Water from hoses and dust must not enter the joint between a motor's frame and the terminal box on top of it, in air up to 40 °C. The frame offers a flat pad 82 mm square; measured from the pad's centre, the lead opening reaches out to 35.4 mm, and four round lands of 8.4 mm diameter on a 64 mm square hold the box 1.6 mm above the pad, with M5 screws passing through them from inside the box. The seal for this joint is needed 20,000 times a year.

The lands fix the gap at 1.6 mm, so the sheet's thickness sets the squeeze. At 2 mm it is pressed by 0.4 mm, or 20%. A sheet of 1.9 or 2.1 mm would still get 16 or 24%.

The gasket is one closed frame, 82 mm square outside and 73 mm inside, which runs round the outside of the lands. The screws then stand in the dry space, and the rubber needs no screw holes that could leak.

The strip is 4.5 mm wide. That is about 1,390 mm² of rubber, which takes much less screw force to close than a sheet covering the whole pad. The inner corners are rounded about the screw centres and clear the lands by 0.3 mm, so the lands also locate the gasket during assembly.

It is flat and of one thickness, so it is cut from nitrile rubber sheet on a steel-rule die, a cheap tool for 20,000 a year.

The model, in CadQuery:

```python
"""Base gasket."""

import cadquery as cq

PAD_W = 82
BOX_SCREWS = 64
STOP_R, STOP_PLAY = 4.2, 0.3  # box and lid seat on lands round their screws; the box's are milled bare and bond it to the frame
GASKET_T = 2
BASE_GASKET_R = STOP_R + STOP_PLAY  # the base gasket is a narrow frame round the four lands
BASE_GASKET_IN = BOX_SCREWS + 2 * BASE_GASKET_R

opening = (
    cq.Workplane("XY")
    .rect(BASE_GASKET_IN, BASE_GASKET_IN)
    .extrude(GASKET_T)
    .edges("|Z")
    .fillet(BASE_GASKET_R)
)

result = (
    cq.Workplane("XY")
    .rect(PAD_W, PAD_W)
    .extrude(GASKET_T)
    .edges("|Z")
    .fillet(5)
    .cut(opening)
)
```
